An upright air tank with a dished bottom needs a base that holds it off a concrete floor and leaves its drain within reach.

- The bottom is a dish of 815 mm outside radius. Its tighter knuckle begins at 737 mm diameter, and the base should bear inside that.
- The drain port's face is 17.7 mm below the dish's lowest point and needs at least 250 mm of free height under it.
- A gloved hand with a valve 130 mm across must reach the drain from four sides, at 0, 90, 180 and 270°.
- Four anchor lugs, 102 mm wide and 82 mm high, are welded on at floor level, at 45, 135, 225 and 315°.
- Load: 20 kN on water test.
- Empty, with its centre of gravity 1.47 m up, the tank must lean 12° before it tips.
- Height at most 450 mm. 600 a year.

Tipping sets the smallest radius: 1,470 × tan 12° = 312 mm. The knuckle sets the largest, 368 mm. A rolled ring of 685.8 mm outside diameter (radius 343 mm) lies between them and supports the dish all round, where legs would press at points.

At 371.7 mm high its inner top edge touches the dish, and the drain's face is 281 mm above the floor. The top is cut square, so the joint opens about 3 mm towards the outside and the fillet weld fills it.

Four round-ended openings, 228 × 150 mm in the flat and centred 228 mm up, let the valve through. What remains between them is about 7,760 mm² of 6.35 mm plate, loaded to 2.6 MPa, so plain S235 is enough.

The ring is laser cut with its openings, rolled and seam welded. The seam is at 118°, about 50 mm from both the nearest opening and the nearest lug.

CAD program (CadQuery, mm):

```python
"""Skirt."""

from math import acos, asin, cos, radians, sin, sqrt, tan
import cadquery as cq

INCH = 25.4
PLATE = INCH / 4  # shell, skirt and lugs
HEAD_PLATE = 3 * INCH / 8  # keeps 6.7 where spinning thins it most, by 30%
TANK_R = 18 * INCH
SHELL_Z = 560  # lower end, above the floor
CROWN_R, KNUCKLE_R, FLANGE = 815, 162, 12
JOGGLE_R = 2 * HEAD_PLATE  # inside both bends
LIP_PLAY = 0.4
LIP_WALL = 6  # as turned: the thinnest spun rim still cleans up
GROOVE_ANGLE = radians(60)  # between the shell's end and the bevel behind the lip
CROWN_ANGLE = asin((TANK_R - KNUCKLE_R) / (CROWN_R - KNUCKLE_R))
JOGGLE_ANGLE = acos(1 - (PLATE + LIP_PLAY + LIP_WALL - HEAD_PLATE) / (2 * JOGGLE_R + HEAD_PLATE))
DISH_DEPTH = CROWN_R - (CROWN_R - KNUCKLE_R) * cos(CROWN_ANGLE)
LIP_Z = DISH_DEPTH + FLANGE + (2 * JOGGLE_R + HEAD_PLATE) * sin(JOGGLE_ANGLE)
HEAD_DEPTH = LIP_Z - LIP_PLAY * tan(GROOVE_ANGLE)  # to where the shell's end stops on the bevel
BOTTOM_Z = SHELL_Z - HEAD_DEPTH
SKIRT_R = 13.5 * INCH
SKIRT_HEIGHT = BOTTOM_Z + CROWN_R - sqrt(CROWN_R**2 - (SKIRT_R - PLATE) ** 2)  # its inner edge carries the head
OPENINGS = 4
OPENING_WIDTH, OPENING_HEIGHT, OPENING_Z = 228, 150, 228  # in the flat


def opening():
    """A round-ended slot as it lies once the skirt is rolled, with its edges pointing at the axis."""
    end_r, middle_r = OPENING_HEIGHT / 2, SKIRT_R - PLATE / 2
    end = [(OPENING_WIDTH / 2 - end_r + end_r * sin(radians(a)), end_r * cos(radians(a))) for a in range(0, 181, 10)]
    sections = []
    for x in (0.8 * SKIRT_R, 1.1 * SKIRT_R):
        right = [(x * tan(along / middle_r), up) for along, up in end]
        left = [(-across, up) for across, up in reversed(right)]
        section = (
            cq.Workplane("YZ", origin=(x, 0, 0))
            .spline(right)
            .lineTo(*left[0])
            .spline(left[1:], includeCurrent=True)
            .close()
        )
        sections.append(section.val())
    return cq.Workplane(obj=cq.Solid.makeLoft(sections, True))


slot = opening().translate((0, 0, OPENING_Z))
skirt = cq.Workplane("XY").circle(SKIRT_R).circle(SKIRT_R - PLATE).extrude(SKIRT_HEIGHT)
for i in range(OPENINGS):
    skirt = skirt.cut(slot.rotate((0, 0, 0), (0, 0, 1), i * 360 / OPENINGS))

result = skirt
```
